The coil of our 24 V solenoid valve needs a former to wind on. It also insulates the copper from the steel round it.

- Inside: the coil slides on and off a steel tube, 23 mm across.
- Ends: two steel washers with 23.2 mm bores, their inner faces 39.9 mm apart, hold the former endwise.
- Outside: a steel shell with a 40 mm bore. The winding's two leads, 0.9 mm across in their sleeves, lie along the winding under this shell, and resin must flow round them.
- Winding: 14 layers of 86 turns of 0.4 mm enamelled wire, 37 mm long and up to 5.9 mm high where layers cross. The wire's start must get from the first layer out to the rim without being crushed by the layers wound past it.

The winding reaches about 85 °C by estimate. After winding, hot epoxy is moulded round the whole coil under pressure. Volume is 20,000 a year.

Room across is the tight part. Between the 23 mm tube and the 40 mm shell must fit a wall, 5.9 mm of wire, and the leads with their resin.

The bore is 23.2 mm in the middle and opens by 0.6° toward both ends, where the mould's two cores draw out. The barrel is 25.2 mm outside, so its wall is 1.0 mm in the middle and 0.8 mm at the mouths. The flanges are 37.2 mm across. That gives 6.0 mm for the wire and leaves 1.4 mm under the shell for the 0.9 mm leads. A 1.2 mm wall would leave 5.8 mm, too little where layers cross.

The flanges are 1.3 mm thick at the rim and 1.4 mm at the root, with a 0.5 mm radius there. A slot 2 mm wide and 0.45 mm deep at the rim takes the wire's start past the layers. Both flanges have one, so winding can begin at either.

PPS with 40% glass is moulded to these thin walls and stays stiff in the hot epoxy.

The model, in CadQuery:

```python
"""Bobbin."""

from math import radians, tan
import cadquery as cq

DRAFT = 0.6
SLOPE = tan(radians(DRAFT))
COIL_L = 49.5
YOKE_BORE = 23.2
YOKE_T = 4
YOKE_AT = 1.6
BOBBIN_AT = YOKE_AT + YOKE_T
BOBBIN_L = COIL_L - YOKE_T - BOBBIN_AT
BOBBIN_BORE, BOBBIN_D, WINDING_D, FLANGE_T, FLANGE_TAPER, FLANGE_R = YOKE_BORE, 25.2, 37.2, 1.3, 0.1, 0.5
LEAD_SLOT_W, LEAD_SLOT_FLOOR = 2, 0.85  # takes the wire's start past the layers


def section(*points):
    """Half section of a round piece about z, from (diameter, z) corners."""
    return cq.Workplane("XZ").polyline([(d / 2, z) for d, z in points]).close()


mouth, root = BOBBIN_BORE + BOBBIN_L * SLOPE, FLANGE_T + FLANGE_TAPER
bobbin = (
    section((mouth, 0), (WINDING_D, 0), (WINDING_D, FLANGE_T), (BOBBIN_D, root), (BOBBIN_D, BOBBIN_L / 2), (BOBBIN_BORE, BOBBIN_L / 2))
    .revolve(360, (0, 0, 0), (0, 1, 0))
    .edges(cq.selectors.NearestToPointSelector((0, 0, root)))
    .fillet(FLANGE_R)
)
lead_slot = (
    cq.Workplane("XY", origin=(0, 0, LEAD_SLOT_FLOOR))
    .rect(WINDING_D / 2 + 1, LEAD_SLOT_W, centered=(False, True))
    .extrude(FLANGE_T)
    .cut(cq.Workplane("XY", origin=(0, 0, LEAD_SLOT_FLOOR)).circle(BOBBIN_D / 2).extrude(FLANGE_T))
)
result = bobbin.cut(lead_slot).mirror("XY", (0, 0, BOBBIN_L / 2), union=True)
```
